The front door of a bench autosampler has an opening through which the user watches the vials and the moving needle. Design the pane that closes it.

- The opening is 200 x 150 mm with 16 mm corner radii, in a flat ABS wall 3 mm thick. The pane goes on the wall's inner face.
- Measured from the opening's centre, a moulded finger hollow bulges inward from 111 mm on one side.
- With the door shut, the vial tray's handle comes to within 4.2 mm of the wall's inner face.
- The pane carries no load but its own weight and the jolt of the door closing.
- Splashes of dilute acid or caustic may reach it and are wiped off.
- It must be clear, and nothing may rattle or work loose.
- 1,200 a year.

The pane only has to be clear, flat and well held, so I cut it from 3 mm acrylic sheet. Acrylic leaves the laser with a clean edge that needs no polishing, but the heat leaves stress in it, and adhesive or an alcohol wipe can then craze it. So the cut panes are annealed at 80 °C for two hours and cooled slowly before they are bonded. Polycarbonate is tougher, but nothing here strikes the pane, and it chars when laser-cut.

It is 214 x 164 mm, which laps the opening by 7 mm on every side. That gives about 5,000 mm² to bond, for a pane of some 125 g, so there are no screw holes to crack from and no frame. Half its width is 107 mm, which clears the finger hollow by 4 mm. The corners are rounded to 20 mm; with the opening's 16 mm radius, the lap at the corners is about 8 mm, no less than along the sides.

Thickness is limited by the tray's handle: 3 mm leaves 1.2 mm of air, while a 4 mm sheet would leave only 0.2 mm.

The model, in CadQuery:

```python
"""Window."""

import cadquery as cq

WINDOW = (200, 150)
PANE_LAP = 7
PANE_T = 3

width, height = [v + 2 * PANE_LAP for v in WINDOW]

result = (
    cq.Workplane("XY")
    .rect(width, height)
    .extrude(PANE_T)
    .edges("|Z")
    .fillet(20)
)
```
